At the back of our robot a cover closes the battery bay and holds the charging contacts. Heights are from the floor, widths from the robot's centre line.

The side covers stand 184 mm apart. Their rear walls are 3 mm thick and flat from 30 to 206 mm high, and the door should lie flush with them. Two brackets behind it have M3 threads at ±86 mm, at heights of 100 and 180 mm. The contact block is centred at 110 mm. Its 69 × 33 mm face comes through flush from behind, and its M4 threads are at ±43 mm.

The battery, 150 mm wide and 100 mm high, slides out here. Soft pads between it and the door keep it on its plug; at a hard stop in reverse it pushes with about 17 N. The door comes off at each battery change and must not go back on upside down, as one of its two contacts would then sit 32 mm too high for the dock. 60 a year.

A flat plate is enough, since the opening is flat and the load is only 17 N. I use 3 mm aluminium 5052, the thickness of the covers beside it, laser-cut, tumbled and painted to match. Metal also keeps the contact block firm when the robot backs onto its dock.

The door is 183 mm wide and 175 mm high, which leaves 0.5 mm at each side. A 70 × 36 mm window passes the contact block's face, with a 4.5 mm hole on either side for its screws.

Four 3.4 mm holes match the brackets. They sit 18 mm below and 62 mm above the door's middle, so a door turned upside down meets no threads and cannot be screwed on. The contact block itself fits its window either way up, and turned it would swap the poles, so check its polarity before the door goes on.

The part in FreeCAD (millimetres):

```python
"""Battery door. x points up and z outward; the origin is at the door's middle on its inner face, 118 mm above the floor."""

import FreeCAD as App
import Part
from FreeCAD import Vector

CLEAR = {2.5: 2.9, 3: 3.4, 4: 4.5, 5: 5.5, 6: 6.6, 8: 9}
SHELL = 3
DOOR = (183, 175)
DOOR_Z = 118
DOOR_SCREW_Y = 86
DOOR_SCREW_Z = (100, 180)
CHARGER, CHARGER_Z = (70, 36), 110


def rounded_plate(width, height, radius, center):
    """A plate as thick as the shell, with its upright edges rounded."""
    corner = center - Vector(width / 2, height / 2, 0)
    plate = Part.makeBox(width, height, SHELL, corner)
    upright = [e for e in plate.Edges if e.BoundBox.ZLength > SHELL / 2]
    return plate.makeFillet(radius, upright)


def clearance(places, thread, depth):
    """Cutters for clearance holes; each place lies on the outer face."""
    return [Part.makeCylinder(CLEAR[thread] / 2, depth + 1, place - Vector(0, 0, depth + 0.5)) for place in places]


CHARGER_PLACE = Vector(CHARGER_Z - DOOR_Z, 0, 0)
CHARGER_SCREWS = [CHARGER_PLACE + Vector(0, side * (CHARGER[0] / 2 + 8), SHELL) for side in (-1, 1)]
DOOR_SCREWS = [Vector(z - DOOR_Z, side * DOOR_SCREW_Y, SHELL) for side in (-1, 1) for z in DOOR_SCREW_Z]
DOOR_HOLES = clearance(DOOR_SCREWS, 3, SHELL) + clearance(CHARGER_SCREWS, 4, SHELL)

door = rounded_plate(*DOOR[::-1], 3, Vector(0, 0, 0))
window = rounded_plate(*CHARGER[::-1], 4, CHARGER_PLACE)

result = door.cut([window] + DOOR_HOLES)
Part.show(result)
```
